A scanner column stands close to a clinic wall and has to be tied to it at two heights. Please design the tie; we need 300 a year.

Take the middle of the pillar's flat back as datum. The pillar has two M5 threads there, 30 mm above and below the datum. The wall's face is 44.4 mm behind it. A plastic cover surrounds the pillar, with its skin 4.4 mm behind the datum face and an opening 58 mm wide and 104 mm high round your part. The fitter uses M6 hexagon screws in wall plugs and drills them by eye, a few millimetres off sideways. He can reach them only from the side, through the 40 mm gap between cover and wall.

Each tie takes 75 N towards or away from the wall, and 55 N sideways.

A hat section bridges the gap in one piece. Its web lies on the pillar, two legs pass through the cover's opening, and two flanges lie on the wall. It is cut by laser from 2 mm steel, bent four times and powder-coated.

The web is 90 mm high and the strip 56 mm wide, which leaves 7 mm above and below and 1 mm at each side of the opening. The flanges turn outward to 140 mm overall. Their four screws therefore sit 59 mm from the middle, clear of the legs, where a spanner reaches them from the side. The holes are horizontal slots, 13 × 6.6 mm, and take up 3 mm each way.

At 75 N each side carries 37.5 N on a lever of about 15 mm. Over a section modulus of 56 × 2² / 6 = 37 mm³ that is 15 MPa, so thicker sheet would gain nothing.

CAD program (build123d, mm):

```python
"""Wall bracket, drawn on its side from the datum: x runs along the pillar's height, y toward the wall, z sideways."""

import math
from collections import namedtuple
from build123d import *

FLOOR_SIDE = 360
FLOOR_Y = -61
SKIRTING = 25
SPINE_FLAT = 99.6
WALL_Y = FLOOR_Y + FLOOR_SIDE / 2 + SKIRTING
WALL_BRACKET_H = 140
WALL_BRACKET_W = 56
WALL_WEB = 90
WALL_T = 2
WALL_SCREW_PITCH = 60
WALL_HOOK_EDGE = 11
WALL_SLOT = 13
CLEAR = {2: 2.4, 3: 3.4, 4: 4.5, 5: 5.5, 6: 6.6, 8: 9, 10: 11}
Bore = namedtuple("Bore", "at along d depth thread deep sink reamed pitch", defaults=(0, 0, 0, False, 0))


def clear(at, along, m, depth, sunk=False):
    return Bore(at, along, CLEAR[m], depth + 1, sink=round(2.24 * m, 2) * sunk)


def grid(a, b):
    return [(x * a / 2, y * b / 2) for x in (-1, 1) for y in (-1, 1)]


def facing(at, out):
    return Plane(origin=at, z_dir=out).location


def section(points):
    """A face in the XZ plane through (r, z) points; a third number is the radius of the arc that ends there, positive anticlockwise."""
    edges = []
    for a, b in zip(points, points[1:] + points[:1]):
        p, q = Vector(a[0], 0, a[1]), Vector(b[0], 0, b[1])
        if len(b) > 2:
            rise = abs(b[2]) - math.sqrt(b[2] ** 2 - (q - p).length ** 2 / 4)
            edges.append(Edge.make_three_point_arc(p, (p + q) / 2 + Vector(q.Z - p.Z, 0, p.X - q.X).normalized() * math.copysign(rise, b[2]), q))
        elif (q - p).length > 1e-6:
            edges.append(Edge.make_line(p, q))
    return Face(Wire(edges))


def drill(bores):
    """Cuts holes with their drill points, threads (plain, at the major diameter) and countersinks."""
    tools = []
    for b in bores:
        r, mouth = b.d / 2, (b.thread or b.d) / 2
        wall = [(b.sink / 2, -0.5), (b.sink / 2, 0), (mouth, b.sink / 2 - mouth)] if b.sink else [(mouth, -0.5)]
        wall += [(mouth, b.deep), (r, b.deep)] if b.thread else []
        face = section([(0, -0.5), *wall, (r, b.depth), (0, b.depth + 0.6 * r)])
        tools.append(Solid.revolve(face, 360, Axis.Z).moved(facing(b.at, b.along)))
    add(tools, mode=Mode.SUBTRACT)


rise, half = WALL_Y - SPINE_FLAT, WALL_WEB / 2
with BuildPart() as bracket:
    with BuildSketch():
        Polygon((0, 0), (half, 0), (half, rise - WALL_T), (WALL_BRACKET_H / 2, rise - WALL_T), (WALL_BRACKET_H / 2, rise), (half - WALL_T, rise), (half - WALL_T, WALL_T), (0, WALL_T), align=None)
        for corner, radius in (((half, 0), 2 * WALL_T), ((half - WALL_T, WALL_T), WALL_T), ((half, rise - WALL_T), WALL_T), ((half - WALL_T, rise), 2 * WALL_T)):
            fillet(vertices().sort_by_distance(corner)[0], radius)
        mirror(about=Plane.YZ)
    extrude(amount=WALL_BRACKET_W / 2, both=True)
    drill([clear((s * WALL_SCREW_PITCH / 2, 0, 0), (0, 1, 0), 5, WALL_T) for s in (-1, 1)])
    with BuildSketch(Plane.XZ.offset(-rise)):  # for M6 hexagon wall screws, turned from the side; shims take up a wall that is out of plumb
        with Locations(*grid(WALL_BRACKET_H - 2 * WALL_HOOK_EDGE, WALL_BRACKET_W - 2 * WALL_HOOK_EDGE)):
            SlotOverall(WALL_SLOT, CLEAR[6], rotation=90)
    extrude(amount=WALL_T, mode=Mode.SUBTRACT)

result = bracket.part
```
